Inside a welded tie beam, this part joins the upper and lower chords, whose inner faces are 151 mm apart. It has to reach past the chords' ends, into the open sides of two ring beams, and meet their upright plates. The ring beams' chords are 151 mm apart too, and 6 mm fillet welds already run along the corners between them and the upright plates. On the tie beam's centre line those plates are 2,225 mm apart; each stands at 60 degrees to the line, and the two close toward one side. Size the part for one leg's peak of 40 kN across the beam. The frame works indoors, is welded, and is painted as a whole. Eighteen a year are wanted.

An 8 mm bar, 151 mm high, has 1,208 mm² in shear, so 40 kN gives 33 MPa. Flat bar isn't rolled 151 mm wide, and the width of the nearest size, 150 mm, can be off by 2 mm or so, too much between these chords. So the bar is a strip cut from 8 mm S355 plate, and it is sawn to length, since the saw also gives the ends their slant.

The bar runs the full 2,225 mm from plate to plate. It goes on about 96 mm beyond the chords at each end, so the shear passes straight into the ring beams' upright plates and doesn't have to go through their chords.

Both ends are sawn 30 degrees off square. Across 8 mm of thickness that shifts the cut by 4.6 mm; a square end would leave a gap of that size at one face, too much for a sound fillet weld. It has no holes.

All four corners are cut off at 45 degrees, 10 mm up the end and 10 mm square to it. Square corners would strike the ring beams' fillet welds, which would hold the bar about 6 mm off the upright plates. The cuts follow the ends' slant: straight through the thickness, they would take only 6 mm off at one face, and leave the weld no room there. That leaves 131 x 8 = 1,048 mm² at the very ends, where 40 kN gives 38 MPa, still low for S355.

The part in FreeCAD (millimetres):

```python
"""Cross web."""

import math
import FreeCAD as App
import Part
from FreeCAD import Vector

ROOT3 = math.sqrt(3)
TAN30 = 1 / ROOT3


def reach(x, side):
    """Half the length of a chord at x from the middle, between two sides at 60 degrees that lie at side from it."""
    return (2 * side - x) / ROOT3


BEAM, FLANGE_T, WEB_T = 175, 12, 8
WEB_H = BEAM - 2 * FLANGE_T
RING_SIDE = 1545
SIDE_X = RING_SIDE - BEAM / 2
CROSS_X = 980
SNIPE = 10  # off the ends' corners, to clear the ring beams' 6 mm fillet welds


def strip(half, slope, width, z):
    """Plan at z of a bar along y, 2 x half long on its centre line, whose ends lean by slope."""
    w = width / 2
    return [Vector(-w, slope * w - half, z), Vector(w, -slope * w - half, z),
            Vector(w, half + slope * w, z), Vector(-w, half - slope * w, z)]


CROSS_HALF = reach(CROSS_X, SIDE_X - WEB_T / 2)


def web(half, slope, height=WEB_H):
    points = strip(half, slope, WEB_T, -height / 2)
    plan = Part.Face(Part.makePolygon(points + points[:1]))
    return plan.extrude(Vector(0, 0, height))


cross_web = web(CROSS_HALF, -TAN30)
ends = sorted(cross_web.Edges, key=lambda e: e.Length)[:4]  # the four short edges, which follow the ends' slant
cross_web = cross_web.makeChamfer(SNIPE, ends)

result = cross_web
Part.show(result)
```
